Think of a rotating brush that sweeps sand and litter up a curved ramp. Four of these strips do the sweeping, one on each face of a 50 x 50 square core.

Measured from the core's axis, the ramp is at radius 117. The strips should sweep close to it but stay at least 3 away. Each strip lies flat on its face, under a metal clamp 20 wide, with five M5 screws on the face's centreline at 110 pitch. Side plates leave 518 for the length.

The brush turns at 200 rpm with 21 N m, and twice that for a moment. Bottles and stones of 60 must get through without damage, so the strips have to give way and spring back. Sun, salt and abrasive sand. We use 80 strips a year.

Fingers that fold and recover call for rubber, and sun and salt point to EPDM. At 80 a year a mould isn't worth it, so I have the strip water-jet cut from 12 mm sheet; a laser would char rubber this thick.

Lying on the core, its outer face is 37 from the axis. To sweep a radius of 112, 5 off the ramp, the tips reach sqrt(112² - 37²) = 106 past the screws. Behind the screws 16 mm remain, of which the clamp covers 10.

Twenty-four slots, 6 wide at 20 pitch, divide it into 25 fingers of 14. One finger can then bend round a stone while its neighbours go on sweeping. The slots stop 36 from the screws, 11 beyond the core's edge, so the uncut band holds the fingers together and nothing stiff backs them.

The strip is 494 long, 12 clear of each side plate. Its five screw holes are 9 mm.

The model, in CadQuery:

```python
"""Finger strip. Nothing backs the fingers: they fold round the core, and let a stone or bottle of 60 through.
The origin is at the middle screw on the core's face, 25 from the core's axis; x points to the tips, and z away from the core."""

import math
import cadquery as cq

ROTOR_R = 112
ROTOR_HALF = 250
CORE_TUBE = 50
FINGER_T, FINGER_PITCH, FINGER_GAP, FINGER_ROOT, FINGER_BOLT_Y = 12, 20, 6, 36, (-220, -110, 0, 110, 220)
FINGER_HOLES = [(0, y) for y in FINGER_BOLT_Y]
STRIP_HALF = ROTOR_HALF - FINGER_GAP / 2

tip = round(math.sqrt(ROTOR_R ** 2 - (CORE_TUBE / 2 + FINGER_T) ** 2))

strip = cq.Workplane("XY", origin=(-16, 0, 0)).box(tip + 16, 2 * STRIP_HALF, FINGER_T, centered=(False, True, False))
gaps = (
    cq.Workplane("XY", origin=(tip, 0, 0))
    .rarray(1, FINGER_PITCH, 1, 2 * ROTOR_HALF // FINGER_PITCH - 1)
    .slot2D(2 * (tip - FINGER_ROOT), FINGER_GAP)
    .extrude(FINGER_T)
)
holes = cq.Workplane("XY").pushPoints(FINGER_HOLES).circle(0.75 * FINGER_T / 2).extrude(FINGER_T)

result = strip.cut(gaps).cut(holes)
```
